We need the piece that finishes the left or right side of a pool robot's open tub and stops its carrying handle. Measure x and y from the robot's centre, z from the floor.

In plan, the tub's edge follows straight lines that meet at (189, -157), (211, 0) and (189, 157), with these corners rounded to 60, 700 and 60 mm. It is arched: z is 173 in the middle and about 179 at y = ±150. Suction acts inside, so little water may leak at this edge. Neighbouring rim pieces butt against yours at x = 131. The filter baskets leave you 18.4 mm inward from the tub's outline at z = 169, and lean away by 1 degree above that.

The tub offers four posts with 4 mm holes, tops at z = 183, at (140, ±148.3) and (185, ±88). The handle, about 0.5 kg, pivots at z = 211, y = 0. Its legs widen away from the pivot and may be let fall. Their undersides then start 17 mm below the pivot, rise outward by 2 degrees and land first near x = 184, y = ±107. Sun and chlorine all summer. 40,000 a year, used on left and right.

The piece has to close a curved edge, take a falling handle and keep its looks in the sun. I choose ASA, injection moulded, and part the tool along the seam.

The section is a channel, open below, with 2.5 mm walls. It reaches 18.3 mm inward from the tub's outline at the inner wall's lower edge, z = 183.5, which leaves just under 0.4 mm to the baskets. The outer wall leans in by 11 degrees, so it releases easily, and rolls into the top with a 4.5 mm radius. The underside follows the tub's arch with only 0.05 mm between them, to limit the leak.

Four 7 mm bosses meet the tub's posts at z = 183. They have 2.8 mm pilots for thread-forming screws driven from below, so no head shows. Two pads, about 3.5 x 28 mm and 0.7 mm proud, take the handle's legs and keep them off the visible surface. They sit at (183, ±107), where the widening legs land first, and are turned 8 degrees to run along the rim. Nearer the pivot, at (193.3, ±37), they would fail: the fallen legs would pass about 1 mm above them and strike the visible top near y = ±107. Front and rear halves are symmetrical, so one tool makes both sides.

The part in CadQuery (millimetres):

```python
"""Rim side."""

import math
import cadquery as cq

WALL = 2.5  # covers and small mouldings
DRAFT = 1
PIN_DRAFT = 0.6  # bosses, core pins and guides
RIM_GAP = 0.05  # the rim closes the suction side
PILOT = {2.9: 2.3, 3.5: 2.8, 4.2: 3.3}  # cored holes for thread-forming screws
BOSS = {2.9: 6, 3.5: 7, 4.2: 8.4}
SEAM, SEAM_DIP = 180, 7
TUB_PLAN = [(0, -178.5, 1000), (189, -157, 60), (211, 0, 700)]
RIM_PLAN = [(0, -178.5, 1000), (188, -157, 60), (209, 0, 700)]
RIM_LOW, RIM_RISE, RIM_REACH = 193, 11.5, 165  # top at the sides, and how it climbs to the ends
RIM_LEAN, RIM_W, RIM_R = 11, 18, 4.5
RIM_LIP_Z, RIM_JOINT_X = 183.5, 131
RIM_PAD, RIM_PAD_H = (183, 107, 3.5, 28), 0.7  # where the handle's legs land: x, y, width, length
RIM_BOSS_Z = 183
SIDE_SCREWS = [(140, -148.3), (185, -88)]
SIDES = (1, -1)


def lean(angle, depth):
    return depth * math.tan(math.radians(angle))


def both(half):
    """Corners of an outline that is symmetric in its first coordinate."""
    return half + [(-x, y, r) for x, y, r in reversed(half) if x]


def four(quarter):
    return both(quarter + [(x, -y, r) for x, y, r in reversed(quarter) if y])


def oblong(length, width, r):
    return [(i * length / 2, k * width / 2, r) for i, k in ((1, -1), (1, 1), (-1, 1), (-1, -1))]


def outline(corners, inset=0, z=0):
    """The anticlockwise convex polygon with its corners rounded, moved inward by inset."""
    points, bends = [cq.Vector(x, y, z) for x, y, _ in corners], []
    for k, (*_, r) in enumerate(corners):
        a = (points[k] - points[k - 1]).normalized()
        b = (points[(k + 1) % len(points)] - points[k]).normalized()
        turn = a.getAngle(b)
        inward = (b - a).normalized()
        corner = points[k] + inward * (inset / math.cos(turn / 2))
        r -= inset
        reach = r * math.tan(turn / 2)
        bends.append((corner - a * reach, corner + inward * (r / math.cos(turn / 2) - r), corner + b * reach))
    edges = []
    for k, (start, middle, end) in enumerate(bends):
        edges.append(cq.Edge.makeLine(bends[k - 1][2], start))
        edges.append(cq.Edge.makeThreePointArc(start, middle, end))
    return cq.Wire.assembleEdges(edges)


def drafted(corners, z0, z1, inset=0, draft=DRAFT):
    """A prism from z0 to z1 that narrows toward z1 by the draft."""
    ends = [outline(corners, inset, z0), outline(corners, inset + lean(draft, abs(z1 - z0)), z1)]
    return cq.Workplane(obj=cq.Solid.makeLoft(ends, True))


def peg(d, z0, z1, draft=PIN_DRAFT, x=0, y=0):
    """A round boss or core pin, d across at z0, that narrows toward z1 by the draft."""
    height = z1 - z0
    cone = cq.Solid.makeCone(d / 2, d / 2 - lean(draft, height), height, cq.Vector(x, y, z0), cq.Vector(0, 0, 1))
    return cq.Workplane(obj=cone)


def vault(half, middle, end, reach=300):
    """The room under an arc that is symmetric about the XZ plane."""
    return (
        cq.Workplane("YZ")
        .moveTo(-half, end)
        .threePointArc((0, middle), (half, end))
        .lineTo(half, -100)
        .lineTo(-half, -100)
        .close()
        .extrude(reach, both=True)
    )


def below_top(rise=0):
    return vault(2 * RIM_REACH, RIM_LOW + rise, RIM_LOW + 4 * RIM_RISE + rise)


def below_seam(rise=0):
    return vault(2 * RIM_REACH, SEAM - SEAM_DIP + rise, SEAM + 3 * SEAM_DIP + rise)


def rim_body(wall):
    """The whole ring of the rim as a solid, wall inside its outer face."""
    return (
        drafted(four(RIM_PLAN), SEAM - 12, SEAM + 40, wall - lean(RIM_LEAN, 12), RIM_LEAN)
        .intersect(below_top(-wall))
        .faces(">Z")
        .edges()
        .fillet(RIM_R - wall)
        .cut(drafted(four(TUB_PLAN), SEAM + 40, SEAM - 20, RIM_W - wall - lean(DRAFT, 20)))
    )


rim_side_zone = (
    cq.Workplane("XZ")
    .polyline([
        (RIM_JOINT_X, SEAM - 10),
        (RIM_JOINT_X + 200, SEAM - 10),
        (RIM_JOINT_X + 200, SEAM + 40),
        (RIM_JOINT_X + lean(PIN_DRAFT, 50), SEAM + 40),
    ])
    .close()
    .extrude(250, both=True)
)
lip_room = cq.Workplane(
    obj=cq.Solid.extrudeLinear(outline(four(TUB_PLAN), RIM_W - 5), [], cq.Vector(0, 0, RIM_LIP_Z))
)

side = (
    rim_body(0)
    .cut(rim_body(WALL))
    .cut(below_seam(RIM_GAP))
    .cut(lip_room)
    .intersect(rim_side_zone)
)

screws = [(x, i * y) for x, y in SIDE_SCREWS for i in SIDES]
for x, y in screws:
    side = side.union(peg(BOSS[3.5], RIM_BOSS_Z, SEAM + 30, -PIN_DRAFT, x, y).intersect(below_top(-1)))
for x, y in screws:
    top = RIM_LOW + RIM_RISE * (y / RIM_REACH) ** 2 - WALL
    side = side.cut(peg(PILOT[3.5], RIM_BOSS_Z, top, PIN_DRAFT, x, y))

x, y, width, length = RIM_PAD
pad = (
    drafted(oblong(width, length, 1.2), RIM_LOW + 3, RIM_LOW + 8, 0, 5)
    .rotate((0, 0, 0), (0, 0, 1), 8)
    .translate((x, y, 0))
    .intersect(below_top(RIM_PAD_H))
    .cut(below_top(-1))  # they end inside the top wall
)

result = side.union(pad).union(pad.mirror("XZ"))
```
